- Holds a 400 W motor in a robot's arm and lets its toothed belt be tensioned.
- Datum: motor axis; x toward the driven pulley, y across.
- Motor: 60 mm square flange, 50 mm pilot, four 5.5 mm holes on a 70 mm circle. It hangs below the plate.
- Seat: a recess 66.5 mm along x and 94 mm along y, corners of 10 mm radius, turned 1.2° to the plate. M4 threads at x = ±16, y = ±39. Between its two ledges is an opening 66 mm wide for the motor.
- Adjustment: at least 1.5 mm each way along x.
- Belt pull up to 250 N. Fitters set the tension with a hook-ended spring balance.
- Number needed: 4,000 a year.

The plate must slide, then stay put. It is a flat part with accurate holes, so S235 is laser-cut, tapped in a jig and blackened.

At 6 mm it gives the motor's M5 screws more than one diameter of thread. A 50.2 mm hole centres the motor.

Four slots, 4.5 mm wide, allow 2 mm each way. Clamped with 4 kN each, their M4 screws hold 4 × 4,000 × 0.15 = 2,400 N by friction, against a belt pull of 250 N.

The plate is 60 × 92 mm. It rests 13 mm on each ledge and has room to slide within the recess. Corners of 15 mm radius clear the recess's own. Two M5 threads at y = ±38, in line with the motor axis, serve the balance's hook, so the pull can be shared and the plate doesn't skew. Plain holes wouldn't hold it: the ledges begin at y = ±33 and shut both from below, so a hook would find only 6 mm of depth and could slip out under load. An M5 × 30 screw in each, turned in no deeper than the plate's underside, gives the hook a post to pull on, and comes out afterwards. The post stands 24 mm above the plate. On the side that the balance pulls toward, the arm's wall rises about 11 mm above the plate, which leaves the hook 13 mm; an M5 × 20 screw would leave it 3 mm.

The model, in CadQuery:

```python
"""Motor plate 3."""

import cadquery as cq


def grid(us, vs):
    return [(u, v) for u in us for v in vs]


CLEAR = {3: 3.4, 4: 4.5, 5: 5.5, 6: 6.6, 8: 9, 10: 11, 12: 13.5}
MOTOR_3_PILOT, MOTOR_3_PCD = 50, 70
PLATE_3, PLATE_3_THICK, PLATE_3_SLOTS, SLOT_TRAVEL = (60, 92), 6, grid((-16, 16), (-39, 39)), 4
MOTOR_3_THREADS = 5
PLATE_3_HOOK_THREADS, PLATE_3_HOOKS = 5, grid((0,), (-38, 38))  # for the screws that a spring balance pulls on

corner = 15

plate = (
    cq.Workplane("XY")
    .rect(*PLATE_3)
    .extrude(PLATE_3_THICK)
    .edges("|Z")
    .fillet(corner)
    .faces(">Z")
    .workplane(origin=(0, 0, 0))
    .hole(MOTOR_3_PILOT + 0.2)
    .faces(">Z")
    .workplane(origin=(0, 0, 0))
    .pushPoints(PLATE_3_SLOTS)
    .slot2D(SLOT_TRAVEL + CLEAR[4], CLEAR[4])
    .cutThruAll()
    .faces(">Z")
    .workplane(origin=(0, 0, 0))
    .polarArray(MOTOR_3_PCD / 2, 45, 360, 4)
    .hole(MOTOR_3_THREADS)
    .faces(">Z")
    .workplane(origin=(0, 0, 0))
    .pushPoints(PLATE_3_HOOKS)
    .hole(PLATE_3_HOOK_THREADS)
)

result = plate
```
